The magician needs a monocle that swings in front of one eye and stays where it is left.

It hangs on an upright cross axle, 4.8 mm over the tips, fixed in the ends of two thin beams. Take the axle's axis and the middle of the beams as datum. The beams fill the height from -3.95 to +3.95 mm and reach 3.7 mm round the axis; the axle is free above them to 7.9 mm. Below, a handle starts at -8.1 mm.

The eye's frame is 32 mm square. Its centre lies 24 mm to the side of the axis, and its front face 12 mm behind it. The monocle should match that frame in size; a few millimetres off centre won't show.

Only fingers move it, through about 200 degrees. Make 50,000 a year.

Because the beams occupy the middle of the axle, the monocle takes hold above and below them. Two lugs, each 3.6 mm thick, stand 8.4 mm apart and straddle the 7.9 mm stack, which also fixes the height.

Their bores are 4.71 mm, 0.09 mm under the axle. A 1.1 mm slit in the back of each lug lets it spring, so the monocle turns with some friction and stays.

The ring is 32 mm across, like the eye's frame, of 3.2 mm round section. Its centre lies 20.5 mm from the axis, so its near edge runs straight into the 2.8 mm bar between the lugs and needs no stalk. The price is that it sits 3.5 mm off the eye's centre. The bar begins 4.2 mm from the axis, clear of the beams' 3.7 mm.

It is one ABS moulding, parted in the plane of the ring, with two slides for the bores.

The part in FreeCAD (millimetres):

```python
"""Monocle. The ring lies in xy; its two slit lugs spring on an axle along y."""

import math

import FreeCAD as App
import Part
from FreeCAD import Vector

U = 8  # hole pitch
THIN_H = 3.9
BEAM_W = 7.4  # beam of the pin-and-beam system
SPRING = 0.09  # a slit pin or eye is sprung by this much on its diameter
AXLE_D = 4.8
EYE_SLIT = 1.1
MONOCLE_D = 32
MONOCLE_WIRE = 3.2
MONOCLE_REACH = 20.5


def block(length, width, root, tip, draft):
    """A rib, pad or pocket that narrows from its root to its tip."""
    lean = abs(tip - root) * math.tan(math.radians(draft))
    wires = []
    for height, less in ((root, 0), (tip, lean)):
        x, y = length / 2 - less, width / 2 - less
        wires.append(Part.makePolygon([
            Vector(-x, -y, height),
            Vector(x, -y, height),
            Vector(x, y, height),
            Vector(-x, y, height),
            Vector(-x, -y, height),
        ]))
    return Part.makeLoft(wires, True, True)


def centred_box(length, width, height, centre):
    return Part.makeBox(length, width, height, centre - Vector(length, width, height) / 2)


def axle_cylinder(radius, height, y):
    """A cylinder along y, centred on the axle at y."""
    return Part.makeCylinder(radius, height, Vector(0, y - height / 2, 0), Vector(0, 1, 0))


monocle = centred_box(2.8, 2 * U - 0.4, 2.4, Vector(U / 2 + 1.6, 0, 0))
lugs = []
cuts = []
for s in (1, -1):
    y = s * 1.5 * U / 2
    lugs.append(axle_cylinder(BEAM_W / 2, THIN_H - 0.3, y))
    lugs.append(centred_box(3, THIN_H - 0.3, 2.4, Vector(U / 2, y, 0)))
    cuts.append(axle_cylinder((AXLE_D - SPRING) / 2, THIN_H, y))
monocle = monocle.multiFuse(lugs).removeSplitter()

for tool in cuts:
    monocle = monocle.cut(tool)
monocle = monocle.cut(block(EYE_SLIT, 2 * U, -U / 2, -1, 1))

ring = Part.makeTorus((MONOCLE_D - MONOCLE_WIRE) / 2, MONOCLE_WIRE / 2, Vector(MONOCLE_REACH, 0, 0))
monocle = monocle.fuse(ring).removeSplitter()

result = monocle
Part.show(result)
```
